When the mower backs into a wall or a flower pot, something soft should touch first. That is this part: 20,000 a year, one on each machine.

It goes on the tail of the ASA rear body. From the ground and the drive axle, the face runs through (x, y) = (0, 552), (122, 547), (197, 518) and (224, 422) mm at 72 mm height, and through (0, 554), (123, 549), (199, 520) and (226, 423) at 39, which is the body's lower edge. Both sides are alike, and the corners are blended over about 40 mm. A trim strip above begins at 79.7 and stands 1.7 proud.

The mower reverses at up to 0.7 m/s and pushes with 92 N. The face is smooth, without holes. The whole mower may be 850 mm long, and its nose is 188 ahead of the axle. It stays outdoors.

To touch first, the pad must stand out beyond everything else on the tail. With 5.9 mm of TPU over 0.1 of tape it stands 6 proud, more than 4 beyond the trim strip. The mower is then about 747 mm long, well inside the limit.

TPU is soft enough to spare a flower pot and doesn't crack when struck. The pad's back follows the tail's curve, so the tape holds over its whole length.

It is about 390 mm wide and so reaches into both rounded corners, which hit first when the mower backs up at an angle. At about 25 mm high, from 48 to 72 in the middle, it keeps off the body's lower edge and the strip. Three grooves, 2.4 wide and 1.1 deep, run along its face.

The mould opens to the rear; the edges lean by 1 degree for it, and the gate sits at one end.

The model, in CadQuery:

```python
"""Tail pad."""

import math
import cadquery as cq

Z = cq.Vector(0, 0, 1)
BOND = 0.1  # adhesive tape under trim
REAR_ROWS = [
    [(0, 493, 186), (100, 491, 186), (152, 480, 186), (170, 408, 186), (171, 345, 186), (172, 320, 186), (180, 262, 186), (180, 136, 186)],
    [(0, 512, 186), (105, 508, 186), (160, 488, 186), (180, 410, 186), (186, 345, 186), (188, 320, 186), (189, 262, 186), (189, 134, 186)],
    [(0, 515, 131), (106, 511, 131), (163, 491, 131), (184, 411, 131), (189, 345, 131), (190, 320, 131), (190, 262, 131), (190, 131, 131)],
    [(0, 530, 128), (112, 525, 128), (175, 501, 128), (207, 415, 128), (213, 345, 128), (214, 320, 128), (215, 262, 128), (215, 130, 128)],
    [(0, 541, 112), (118, 536, 112), (187, 509, 112), (220, 420, 114), (225, 345, 116), (226, 320, 116), (226.2, 262, 116), (226.2, 129, 116)],
    [(0, 552, 72), (122, 547, 72), (197, 518, 72), (224, 422, 72), (226.5, 345, 72), (227, 320, 72), (227, 262, 72), (227, 126.5, 72)],
    [(0, 554, 39), (123, 549, 39), (199, 520, 39), (226, 423, 40), (227.5, 345, 43), (227.6, 320, 44), (227.5, 262, 44.5), (227.5, 125, 44.5)],
]
REAR_ACROSS, REAR_ALONG = (60, 40, 40, 44, 20, 14, 10, 0), (0, 3.5, 4, 6, 6, 12, 0)


class Skin:
    """A styled surface: facets through rows of corner points, blended at every crease.
    across, along: how far the blend of each column and of each row reaches into its facets."""

    def __init__(self, rows, across, along, under=-Z):
        self.rows = [[cq.Vector(-x, y, z) for x, y, z in row[:0:-1]] + [cq.Vector(*p) for p in row] for row in rows]
        self.across, self.along = list(across[:0:-1]) + list(across), list(along)
        r = self.rows
        self.normals = {(i, j): (r[i + 1][j + 1] - r[i][j]).cross(r[i][j + 1] - r[i + 1][j]).normalized()
                        for i in range(len(r) - 1) for j in range(len(r[0]) - 1)}
        self.way = math.copysign(1, sum(n.dot(under) for n in self.normals.values()))

    def inward(self, i, j):
        """The step of a corner point that sinks all its facets by one millimetre."""
        near = [self.normals[k] for k in ((i - 1, j - 1), (i - 1, j), (i, j - 1), (i, j)) if k in self.normals]
        step = cq.Vector()
        for _ in range(8):
            step = step + sum((n * (1 - n.dot(step)) for n in near), cq.Vector()) * (1 / len(near))
        return step * self.way

    @staticmethod
    def blends(lines, reach):
        """Weights on the corner points for each flat and each blend along these lines."""
        spans, last = [], {0: 1}
        for k in range(len(reach) - 1):
            length = sum((line[k + 1] - line[k]).Length for line in lines) / len(lines)
            a, b = reach[k] / length, reach[k + 1] / length
            flat = a + b < 0.85
            a, b = (a, b) if flat else (a / (a + b), b / (a + b))
            start, end = {k: 1 - a, k + 1: a}, {k: b, k + 1: 1 - b}
            spans += [[last, {k: 1}, start]] * (reach[k] > 0) + [[start, end]] * flat
            last = end
        return spans

    def below(self, depth, thickness=30):
        """The solid under the surface at that depth, across the tail and around its lowest crease."""
        net = [[p + self.inward(i, j) * depth for j, p in enumerate(row)] for i, row in enumerate(self.rows)]
        middle = len(net[0]) // 2
        us = [u for u in self.blends(self.rows, self.across)
              if len(u) == 3 and abs(next(iter(u[1])) - middle) <= 2]
        blend, flat = self.blends(list(zip(*self.rows)), self.along)[-2:]

        def point(v, u):
            return sum((net[i][j] * (a * b) for i, a in v.items() for j, b in u.items()), cq.Vector())

        def section(u, t):
            """An upright slice: the blended crease, the flat below it and a straight back."""
            weights = ((1 - t) ** 2, 2 * t * (1 - t), t ** 2)
            a, b, c, d = (sum((point(v, k) * w for k, w in zip(u, weights)), cq.Vector()) for v in (*blend, flat[1]))
            back = ((a - b) - (d - b) * ((a - b).z / (d - b).z)).normalized() * thickness
            return cq.Wire.assembleEdges([
                cq.Edge.makeBezier([a, b, c]),
                cq.Edge.makeLine(c, d),
                cq.Edge.makeLine(d, d + back),
                cq.Edge.makeLine(d + back, a + back),
                cq.Edge.makeLine(a + back, a),
            ])

        first, *others = [cq.Solid.makeLoft([section(u, k / 8) for k in range(9)]) for u in us]
        return cq.Workplane(obj=first.fuse(*others))


REAR = Skin(REAR_ROWS, REAR_ACROSS, REAR_ALONG)

blank = (
    cq.Workplane("ZX", origin=(0, 480, 60))
    .sketch().rect(27, 392).vertices().fillet(6).finalize()
    .extrude(90, taper=1)
)
grooves = (
    cq.Workplane("ZX", origin=(0, 480, 60))
    .rarray(6, 1, 3, 1)
    .rect(2.4, 360)
    .extrude(90)
    .edges("|Y")
    .fillet(1)
)

pad = (
    blank
    .intersect(REAR.below(6 * -1))
    .cut(REAR.below(-BOND))
    .cut(grooves.cut(REAR.below(-4.9)))
)

result = pad
```
